The housing holds the stator of a small servo motor between two end shields, and carries its heat and torque to the front. 5,000 a year. Datum: front end, on the shaft axis.

- Front shield: 55 mm square, spigot 48.8 mm diameter and 5 long; M3 screws at (−14.2, 23.8), (23.8, 14.2), (14.2, −23.8), (−23.8, −14.2), reaching 7.2 in.
- Stator: steel, 50 diameter, 76 long, front face at 17.5; front winding parts 48.4 diameter. A notch 2.1 wide at the bottom, floor at radius 23.8, sets its angle.
- Rear shield: joint face at 85, register bore 52.5, M3 threads on a 46 square, a 3 mm dowel at (24, −18).
- Machine bolts: M5 × 25 on a 63 circle, put in from behind the 8 mm front flange; heads 8.5 across.
- 8.2 N m peak torque; stator up to 125 °C; dry indoor air.

The stator must stay gripped when hot, in a wall that the 55 square leaves only 2.5 thick at the flats. An extrusion in 6063-T6 keeps that wall straight over 85 mm, conducts well, and needs only sawing, boring, milling and drilling.

The seat is bored 0.08 under the stator's 50. At 125 °C aluminium's extra growth takes 0.058, and the remaining 0.02 gives about 3 MPa, worth over 100 N m of grip against 8.2. A shoulder at 17.5 stops the stator, and a 2 mm hole from below takes a pin for its notch.

Corner reliefs start 17 off the middle and run 36.5 back, long enough to bring in an M5 × 25 with its head. Their ends are counterbored for the rear shield's screws. These holes lie on the centres of the 4.5 corner radii, which leaves 2.6 of wall outside them, and 1.6 outside the counterbores. A 3 mm spigot at the rear centres the shield.

The part in build123d (millimetres):

```python
"""Housing."""

from build123d import *

FRAME = 55
CORNER_R = 4.5
HOUSING_AT = 8
SHIELD_AT = 93
HOUSING_L = SHIELD_AT - HOUSING_AT
LEAD_IN = 0.5
BREAK = 0.3
WALL = 3
M3 = 3
HEAD_BORE = 5.8
M3_DRILL = 2.5
FACE_HOLE = (9, 10.5)
FACE_SCREW_OUT, FACE_SCREW_ASIDE = 23.8, 14.2
FACE_SCREWS = [(-FACE_SCREW_ASIDE, FACE_SCREW_OUT), (FACE_SCREW_OUT, FACE_SCREW_ASIDE), (FACE_SCREW_ASIDE, -FACE_SCREW_OUT), (-FACE_SCREW_OUT, -FACE_SCREW_ASIDE)]
GROOVE_AT, GROOVE_W, GROOVE_DEPTH = 9, 4, 1
RELIEF_FROM, RELIEF_R, RELIEF_L, RELIEF_BLEND = 17, 6, 36.5, 2.3  # room for an ISO 7089 M5 washer
TIE_SQUARE, TIE_HOLE, TIE_SINK = 46, 3.8, 4.5  # the four screws that draw the rear shield on
SHRINK_FIT, FRONT_BORE, STOP_RELIEF = 0.08, 48.8, (0.15, 0.8)  # the stator's seat still grips at 125 C, and ends at a shoulder with a relief
LIP_D, LIP_L, LIP_PLAY = 52.5, 3, 0.1  # the spigot for the rear shield; the stator swells it by 0.06 of its play
DOWEL = (3, 8)
DOWEL_AT = (24, -18)
DOWEL_IN = 4.5
STATOR_PIN = (2, 3)
STATOR_PIN_AT = 87
REAMED = 0.2  # left in a drilled hole for the reamer
STATOR_D = 50
STACK_AT = 25.5
LIGHT_FIT = 0.02


def half_section(*points):
    """A turned outline as (radius, z), to be revolved about z."""
    with BuildSketch(Plane.XZ) as outline:
        Polygon(*points, align=None)
    return outline.sketch


def blind_hole(d, drill, tapped, drilled):
    """A tapped or reamed hole with its drill's point, from z = 0 down."""
    with BuildPart() as hole:
        revolve(half_section((0, 0), (d / 2, 0), (d / 2, -tapped), (drill / 2, -tapped), (drill / 2, -drilled), (0, -drilled - 0.3 * drill)), Axis.Z)
    return hole.part


def housing_section():
    """The extrusion, without its bore."""
    with BuildSketch() as section:
        RectangleRounded(FRAME, FRAME, CORNER_R)
        with GridLocations(FRAME, 2 * GROOVE_AT, 2, 2):
            RectangleRounded(2 * GROOVE_DEPTH, GROOVE_W, 0.5, mode=Mode.SUBTRACT)
    return section.sketch


def corner_reliefs():
    """Room for the mounting bolts, blended into its end."""
    with BuildPart() as reliefs:
        with BuildSketch():
            with GridLocations(2 * RELIEF_FROM + FRAME / 2 + 5, 2 * RELIEF_FROM + FRAME / 2 + 5, 2, 2):
                RectangleRounded(FRAME / 2 + 5, FRAME / 2 + 5, RELIEF_R)
        extrude(amount=RELIEF_L)
        fillet(reliefs.edges().group_by(Axis.Z)[-1], RELIEF_BLEND)
    return reliefs.part


tapped, reliefs = blind_hole(M3, M3_DRILL, *FACE_HOLE), corner_reliefs()
dowel_hole = blind_hole(DOWEL[0] - LIGHT_FIT, DOWEL[0] - REAMED, DOWEL_IN, DOWEL_IN + 1.5)
front, seat, lip, stop, end = FRONT_BORE / 2, (STATOR_D - SHRINK_FIT) / 2, (LIP_D - LIP_PLAY) / 2, STACK_AT - HOUSING_AT, HOUSING_L + LIP_L
deep, wide = STOP_RELIEF
with BuildPart() as housing:
    extrude(housing_section(), HOUSING_L)
    revolve(half_section((0, HOUSING_L), (lip, HOUSING_L), (lip, end - LEAD_IN), (lip - BREAK, end), (0, end)), Axis.Z)
    # Front register, shoulder with its relief, stator seat
    revolve(half_section((0, 0), (front + BREAK, 0), (front, LEAD_IN), (front, stop), (seat + deep, stop), (seat + deep, stop + wide), (seat, stop + wide),
                         (seat, end - LEAD_IN), (seat + BREAK, end), (0, end)), Axis.Z, mode=Mode.SUBTRACT)
    # The tie screws' heads sink into the reliefs' ends
    add(reliefs, mode=Mode.SUBTRACT)
    with Locations(Pos(0, 0, RELIEF_L) * Rot(180, 0, 0)):
        with GridLocations(TIE_SQUARE, TIE_SQUARE, 2, 2):
            CounterBoreHole(TIE_HOLE / 2, HEAD_BORE / 2, TIE_SINK)
    with Locations(*[Pos(x, y) * Rot(180, 0, 0) for x, y in FACE_SCREWS]):
        add(tapped, mode=Mode.SUBTRACT)
    with Locations((*DOWEL_AT, HOUSING_L)):
        add(dowel_hole, mode=Mode.SUBTRACT)
    with Locations(Pos(0, -FRAME / 2, STATOR_PIN_AT - HOUSING_AT) * Rot(90, 0, 0)):
        Hole(STATOR_PIN[0] / 2, WALL)

result = housing.part
```
